Design the hollow journal on which a robot's head turns, 90 degrees each way. Datum: the turning axis, heights from the floor.

Below, it runs dry in a fixed ABS bore of 60.85 mm radius, from 193 to 200.5 mm. Eight 5 mm balls on a circle of 66.5 mm radius carry the head; their tops are at 201. The head's two half shells close round it in a groove from 200.95 to 203.55 mm high, open inward at 71.5 mm radius and at least 75.5 deep. A key 3.7 mm wide stands in the groove at front and rear, reaching in to 72.

A gear is screwed on from below at 183.5 mm: four clearance holes for 2.9 mm thread-forming screws on a 56.7 mm radius, at 45 degrees, and a locating ring of 60.8 mm inside radius. An outer ring on the gear, of 66 mm radius, ends 0.4 mm under the bore's flat surround and keeps the head from lifting. A fixed tube of 52.2 mm radius and a 4 mm cable pass through the middle.

The head weighs 0.45 kg. A pet pushes it with 20 N, 286 mm up. 10,000 a year.

It runs dry against ABS, so it is acetal, which slides well without grease. Moulding suits 10,000 a year; the core forms tube and screw bosses from below.

The tube is 60.5 mm in radius where it enters the bore, which leaves 0.35 mm of play. A 20 N push spread over 121 x 7 mm is only about 0.02 MPa. The push also tips the head: 89 mm above the bore's middle it gives 1.8 N m, and the head's weight on the balls resists only 0.3 N m. The gear's outer ring then catches under the bore's surround with about 11 N, which the four screws hold easily. The foot is chamfered and slightly slimmer, so it finds the gear's locating ring.

A plate 2.5 mm thick, out to 75.4 mm, does two jobs. Its underside is the upper race for the balls, and its edge lies in the groove of the head shells, which hold it without screws. Two notches take the keys and carry the turning torque.

Four bosses inside the tube take the gear's screws from below. They stay about 1.3 mm clear of the fixed tube, and the cable passes between them.

CAD program (CadQuery, mm):

```python
"""Neck."""

import math
import cadquery as cq

THIN_WALL = 2.5
FINE_DRAFT = 0.6
BOSS_R = 3.2
PILOT_R = 1.15
NECK_Z, NECK_R, NECK_TUBE, NECK_KEY, GROOVE_R = 201, 75.4, 60.5, 4, 71.5
GEAR_Z = 177.5
GEAR_W = 6
GEAR_SCREW_R = 56.7


def tan(degrees):
    return math.tan(math.radians(degrees))


def polar(r, degrees):
    return r * math.cos(math.radians(degrees)), r * math.sin(math.radians(degrees))


def turned(*outline):
    """The solid of revolution about z of an outline of (r, z)."""
    return cq.Workplane("XZ").polyline(outline).close().revolve(360, (0, 0, 0), (0, 1, 0))


def boss(r, length):
    """A boss of radius r at its tip that widens toward its root."""
    return cq.Solid.makeCone(r, r + length * tan(FINE_DRAFT), length)


def pilot(r, length):
    """A cored hole for a thread-forming screw, with its lead-in and draft."""
    return turned((0, -0.1), (r + 0.5, -0.1), (r, 0.4), (r - length * tan(FINE_DRAFT), length), (0, length)).val()


GEAR_TOP = GEAR_Z + GEAR_W
GEAR_SCREWS = [polar(GEAR_SCREW_R, 45 + 90 * k) for k in range(4)]

# The head's hollow journal, of acetal, which runs in the fixed bore; its plate lies in the groove of the head's two shells
top = NECK_Z + THIN_WALL
neck = turned(
    (NECK_TUBE - 2.2, GEAR_TOP),
    (NECK_TUBE - 0.6, GEAR_TOP),
    (NECK_TUBE - 0.2, GEAR_TOP + 0.6),
    (NECK_TUBE, NECK_Z),
    (NECK_R, NECK_Z),
    (NECK_R, top),
    (NECK_TUBE - 2.5, top),
)

screws = cq.Workplane("XY", origin=(0, 0, GEAR_TOP)).pushPoints(GEAR_SCREWS)
screw_boss = boss(BOSS_R, top - GEAR_TOP)
screw_pilot = pilot(PILOT_R, top + 1 - GEAR_TOP)
neck = neck.union(screws.eachpoint(lambda loc: screw_boss.moved(loc), True))
neck = neck.cut(screws.eachpoint(lambda loc: screw_pilot.moved(loc), True))

# the head's keys lie here
keys = (
    cq.Workplane("XY", origin=(0, 0, NECK_Z))
    .pushPoints([(NECK_R, 0), (-NECK_R, 0)])
    .rect(2 * (NECK_R - GROOVE_R), NECK_KEY)
    .extrude(THIN_WALL)
)

result = neck.cut(keys)
```
